- Drives a toy robot's head 35 mm backwards, and steers it.
- Datum: the outer face of the beam under the head, at the height of its web's top; lengths are from the pinion's axis with the head out, rearward positive.
- The beam has slots 2.2 mm high, 5.9 mm clear between ribs, resting on the web every 10 mm (one at +5). It is 10 mm wide, with M3 bolts on its centre line.
- Pinion: 12 teeth, module 1, 20°, shift 0.3. Its axis is 11.5 mm out and its teeth stand 1.1 to 7.1 mm up.
- A fixed blade runs 0.85 to 2.15 mm out, its tip 2.4 mm up, from −14 to +34.
- A fixed fence stands 6.45 mm out, from +8 to +34, and reaches 2.2 mm below the datum.
- Force: 11 N when stalled.
- 5,000 a year.

Blade and fence have to guide this piece while the pinion drives it, so teeth and guiding faces belong in one moulding. A toothed bar stands 2.3 mm out from the beam, leaving a channel for the blade. A sole 1.6 mm thick joins bar and beam, and its smooth edge runs along the fence past the tooth tips. Both faces have 0.15 mm of play.

Sixteen teeth cover −41 to +9 mm, so the mesh stays full over the 35 mm. The bar goes on to +34 mm to fill the groove when the head is out.

Four tongues, 5.6 × 1.8 mm, enter the beam's slots and pass under the blade; two of them are bolted.

I mould it in PA6 with the teeth along the pull, so no slide is needed. About 4.9 mm of tooth height meets the pinion, and 11 N gives roughly 11 / (4.9 × 0.3) = 7.5 MPa at the root.

CAD program (CadQuery, mm):

```python
"""Rack. Its sole meets the runner, the beam under the head, on x = 0; the teeth point to -x, and the pinion stands at y = 0."""

import math
import cadquery as cq

GRID = 5  # hole pitch of the beam's web
HOLE = 3.2  # clears M3, ISO 273 fine
BEAM = 10  # H section, square overall
DRAFT = 0.6  # degrees, on the toothed bar; teeth, sole and tongues are straight
STRIP_CORNER = 1
RUNNER_X = 5 * GRID
MOTOR_X, MOTOR_Y = -41.5, -10
MODULE, TEETH, SHIFT, PRESSURE, BACKLASH = 1, 12, 0.3, 20, 0.2
MESH_PLAY = 0.1  # added to the centre distance, which may then close by 0.35 and open by 0.45
GEAR_H = 6
TOOTH_PITCH = math.pi * MODULE
RACK_TEETH = (13, 3)  # ahead of and behind the pinion
RACK_X = -RUNNER_X - BEAM / 2
RACK_LINE = RACK_X - MOTOR_X - MODULE * (TEETH / 2 + SHIFT) - MESH_PLAY  # runner to pitch line
RACK_BACK, SOLE_T = 2.3, 1.6  # runner to the toothed bar, where the fixed blade runs; the sole under both
SOLE_W = RACK_LINE + MODULE + 0.2  # its smooth edge stands past the teeth
TONGUE_T, TONGUE_W, TONGUE_L = 1.8, 5.6, 9.6
TONGUES_Y, RACK_BOLTS_Y = (-45, -25, -5, 15), (-25, 15)
MOUNT_HALF = 24


def span(x0, x1, y0, y1):
    """A rectangle between these lines."""
    return cq.Workplane("XY").center((x0 + x1) / 2, (y0 + y1) / 2).rect(x1 - x0, y1 - y0)


front, rear = -RACK_TEETH[0] * TOOTH_PITCH, MOUNT_HALF - MOTOR_Y
root, tip, slant = 1.25 * MODULE - RACK_LINE, -MODULE - RACK_LINE, math.tan(math.radians(PRESSURE))
half, middle = TOOTH_PITCH / 4 - BACKLASH / 4, (root - RACK_BACK) / 2
at_root, at_tip = half + 1.25 * MODULE * slant, half - MODULE * slant
sole = span(-SOLE_W, 0, front, rear).extrude(-SOLE_T)
bar = span(root, -RACK_BACK, front, rear).extrude(GEAR_H, taper=DRAFT)

tooth = (
    cq.Workplane("XY")
    .polyline([(middle, -at_root), (middle, at_root), (root, at_root), (tip, at_tip), (tip, -at_tip), (root, -at_root)])
    .close()
    .extrude(GEAR_H)
    .val()
)
teeth = (
    cq.Workplane("XY")
    .pushPoints([(0, (k + 0.5) * TOOTH_PITCH) for k in range(-RACK_TEETH[0], RACK_TEETH[1])])
    .eachpoint(lambda loc: tooth.moved(loc))
)

# tongues, in the runner's slots
tongues = (
    cq.Workplane("XY")
    .pushPoints([((TONGUE_L + root + 0.2) / 2, y - MOTOR_Y) for y in TONGUES_Y])
    .rect(TONGUE_L - root - 0.2, TONGUE_W)
    .extrude(TONGUE_T)
    .edges("|Z")
    .fillet(STRIP_CORNER)
)
bolts = (
    cq.Workplane("XY")
    .pushPoints([(BEAM / 2, y - MOTOR_Y) for y in RACK_BOLTS_Y])
    .circle(HOLE / 2)
    .extrude(GEAR_H, both=True)
)

result = sole.union(bar).union(teeth).union(tongues).cut(bolts)
```
